- Cylindrical side of a granulator bowl, in contact with food and pharma powder and washed after each product.
- Datum: the upper edge of the bowl's floor piece, bore 280 mm, on which the wall stands. The underside of the rim ring, also 280 mm in bore, lies 176 mm higher.
- Impeller tips sweep a radius of 139 mm and must not touch.
- Discharge, at 0°: a 49.6 mm plug slides through on a radial axis 12.5 mm above the datum, so part of its port lies in the floor piece.
- Chopper, at 90° clockwise from above: a 51.9 mm seal nose on a radial axis 63 mm above the datum.
- The outside carries a fitting round each port, toggle lugs at 30° and 270°, a lock bracket at 60° and the lid's hinge at 150°.
- Inside pressure up to 20 mbar.
- Yearly need: 30.

With 1 mm between blade tips and wall, roundness decides how this part is made. A rolled and welded shell isn't round enough by itself, and a spinning tool for 30 bowls a year would still leave the turning to do. I therefore roll a plain strip of 316L, weld it to floor, rim and fittings, and then turn the inside true.

- **Wall:** the strip is 3.42 mm thick; truing takes 0.76 mm and leaves 2.66 mm. Pressure asks for almost nothing: 0.002 MPa × 140/2.66 = 0.1 MPa.
- **Height:** 176 mm, with square ends for butt welds to floor and rim.
- **Seam:** at 150°, under the hinge, well away from both ports.
- **Ports:** 50 mm for the plug and 52 mm for the chopper's nose. They are roughed in the shell and bored to size after welding, which would pull finished holes out of line. The lower one runs out through the bottom edge and continues in the floor.

CAD program (FreeCAD, mm):

```python
"""Bowl wall."""

import FreeCAD as App
import Part
from FreeCAD import Vector

BOWL_R = 140
BOWL_WALL = 2.66
BOWL_OUT = BOWL_R + BOWL_WALL
BOWL_Z, FLOOR_T, CORNER_R = 850, 12, 12
FLOOR_Z = BOWL_Z + FLOOR_T
WALL_Z = FLOOR_Z + CORNER_R
RIM_Z, RIM_T, RIM_R = 1058, 8, 154
CHOPPER_Z = 937
CHOPPER_NOSE_D = 52
PORT_D = 50
PORT_SUNK = 0.5
PORT_Z = FLOOR_Z + PORT_D / 2 - PORT_SUNK
FRONT = Vector(-1, 0, 0)
FAR = Vector(0, 1, 0)

wall = Part.makeCylinder(BOWL_OUT, RIM_Z - RIM_T - WALL_Z)
bore = Part.makeCylinder(BOWL_R, RIM_Z - WALL_Z)
port = Part.makeCylinder(PORT_D / 2, RIM_R, Vector(0, 0, PORT_Z - WALL_Z), FRONT)
chopper = Part.makeCylinder(CHOPPER_NOSE_D / 2, RIM_R, Vector(0, 0, CHOPPER_Z - WALL_Z), FAR)

result = wall.cut(bore).cut(port).cut(chopper)
Part.show(result)
```
